Under a robot's elbow hangs a small motor with its wires. It needs a cover against chips and knocks. Datum: elbow axis; x forward, y left, z up, mm.

- Motor: 40 square, centred at x 98, y 47, from z 58 down to -50.
- Wires in front of it reach x = 145 at z = 54.
- Casting, right side: a flat face at y = -75, looking right, with M4 threads at (x, z) = (114, 40) and (112, 12).
- Casting, underside: a flat at z = 57.8, with M4 threads at (x, y) = (82, 85) and (112, 85).
- The front, the left side and the space below the motor must be closed. The rear may stay open.
- For a motor change it comes off forwards, with the harness left in place.
- No load but its own weight and knocks.
- Quantity: 1,000 a year.

The cover must close three sides and reach two faces that stand square to each other. One laser-cut blank of 1.5 mm steel does it with four bends, then it is tumbled and powder-coated.

- **Front:** a wall 146 mm wide, slanted from x = 159 at the top to 121 at the bottom. It clears the wires above and stays close to the motor below.
- **Floor:** bent back by 70°, so it lies nearly level, and 42 mm deep. It passes under the whole motor with about 3 mm to spare.
- **Left cheek:** closes the side 7 mm from the motor. Its upper edge is bent outward into a ledge for the two screws in the underside.
- **Right lug:** lies flat on the casting's side face and takes the other two screws.

The rear has no wall, so after four screws the apron pulls off forwards past motor and wires. The inside bend radius is 1.5 mm throughout.

CAD program (OpenSCAD, mm):

```openscad
// Elbow apron, drawn in the frame of its front wall: x to the left, y up the slant, z out through the front.
//
// The origin is on the wall's inner face, at the floor's bend: x = 121, y = 0, z = -52 from the elbow axis.

$fn = 96;
eps = 0.01;

ELBOW_RISE = 200;
CLEARANCE_M4 = 4.5;

J4_MODULE = 1;
J4_PINION_TEETH = 25;
J4_WHEEL_TEETH = 125;
HYPOID_MOTOR = 92;

SHEET = 1.5;
WEB_Y = -75;
J4_SHAFT_ANGLE = -42;
J4_CENTRES = J4_MODULE * (J4_PINION_TEETH + J4_WHEEL_TEETH) / 2;
J4_MOTOR_Z = ELBOW_RISE + J4_CENTRES * sin(J4_SHAFT_ANGLE) - HYPOID_MOTOR;

APRON_TOP = [159, 54];
APRON_BOTTOM = [121, -52];
APRON_LEFT = 74;
SIDE_BOLTS = [[114, 40], [112, 12]];
TOP_BOLTS = [[82, 85], [112, 85]];

APRON_SLANT = APRON_TOP - APRON_BOTTOM;

right = WEB_Y + SHEET;
left = APRON_LEFT - SHEET;
length = norm(APRON_SLANT);
tab = [60, 106];
eaves = J4_MOTOR_Z - 2 * SHEET;
ledge = [66, 124];
floor_angle = round(atan2(APRON_SLANT.y, APRON_SLANT.x));

function unit(v) = v / norm(v);

// The points of a corner between its neighbours, rounded if it has a radius.
function rounded(before, here, after, radius) =
    radius == 0 ? [here] :
    let (back = unit(before - here),
         on = unit(after - here),
         half = acos(back * on) / 2,
         centre = here + unit(back + on) * radius / sin(half),
         first = here + back * radius / tan(half) - centre,
         from = atan2(first.y, first.x),
         turn = -sign(cross(back, on)) * (180 - 2 * half),
         steps = ceil($fn / 4))
    [for (i = [0:steps]) centre + radius * [cos(from + turn * i / steps), sin(from + turn * i / steps)]];

// An outline through corners [u, v] or [u, v, radius].
function outline(corners) =
    let (n = len(corners), points = [for (c = corners) [c[0], c[1]]])
    [for (k = [0:n - 1])
        each rounded(points[(k + n - 1) % n], points[k], points[(k + 1) % n],
                     len(corners[k]) > 2 ? corners[k][2] : 0)];

// A point (x, z) from the elbow axis, laid out on a wall that is bent back from the front.
function flat(x, z, start, way) =
    let (local = [x, z] - APRON_BOTTOM, up = unit(APRON_SLANT))
    [way * (local * up - start), -local * [up.y, -up.x] - SHEET];

module wall(corners, holes = []) {
    linear_extrude(SHEET)
        difference() {
            polygon(outline(corners));
            for (at = holes)
                translate(at) circle(d = CLEARANCE_M4);
        }
}

function bend_pivot(angle) = angle > 0 ? 2 * SHEET : -SHEET;

// One side of a bend's section, running slightly into the walls at both ends.
function bend_arc(radius, angle) =
    let (way = sign(angle), sweep = abs(angle), pivot = bend_pivot(angle), steps = ceil($fn * sweep / 360))
    [
        [-eps, pivot - way * radius],
        for (i = [0:steps])
            let (a = sweep * i / steps)
            [radius * sin(a), pivot - way * radius * cos(a)],
        [radius * sin(sweep) + eps * cos(sweep), pivot - way * (radius * cos(sweep) - eps * sin(sweep))]
    ];

module bend(run, angle) {
    inner = bend_arc(SHEET, angle);
    outer = bend_arc(2 * SHEET, angle);
    rotate([90, 0, 90])
        linear_extrude(run)
            polygon(concat(inner, [for (i = [len(outer) - 1:-1:0]) outer[i]]));
}

// Joins a wall along the line from start to end, bent with an inside radius of one thickness.
module flange(start, end, angle) {
    run = end - start;
    pivot = bend_pivot(angle);
    translate([start.x, start.y, 0])
        rotate([0, 0, atan2(run.y, run.x)]) {
            bend(norm(run), angle);
            translate([0, 0, pivot])
                rotate([angle, 0, 0])
                    translate([0, 0, -pivot])
                        children();
        }
}

module ledge_wall() {
    width = ledge[1] - ledge[0];
    wall([[0, 0], [width, 0], [width, 14, 3], [0, 14, 3]],
         [for (p = TOP_BOLTS) [ledge[1] - p.x, p.y - APRON_LEFT - 2 * SHEET]]);
}

module cheek() {
    ledge_ends = [for (x = ledge) flat(x, eaves, length, -1)];
    wall([
        [0, 0],
        [length - 3, 0],
        [each flat(ledge[0], APRON_BOTTOM.y + 3, length, -1), 4],
        ledge_ends[0],
        ledge_ends[1],
        flat(ledge[1], eaves - 3, length, -1)
    ]);
    flange(ledge_ends[1], ledge_ends[0], 90) ledge_wall();
}

module lug() {
    wall([
        [0, 0],
        [tab[1] - tab[0], 0],
        [each flat(105, 48, tab[0], 1), 4],
        [each flat(105, 4, tab[0], 1), 4]
    ], [for (p = SIDE_BOLTS) flat(p.x, p.y, tab[0], 1)]);
}

module floor_wall() {
    wall([[0, 0], [left - right, 0], [left - right, 42, 4], [0, 42, 4]]);
}

// The slanted cover in front of the J4 motor, with a cheek on the left and a tab on the right.
module apron_wall() {
    wall([[right, 0], [left, 0], [left, length], [right, length]]);
    flange([right, tab[0]], [right, tab[1]], -90) lug();
    flange([left, length], [left, 3], -90) cheek();
    flange([left, 0], [right, 0], -floor_angle) floor_wall();
}

union() {
    apron_wall();
}
```
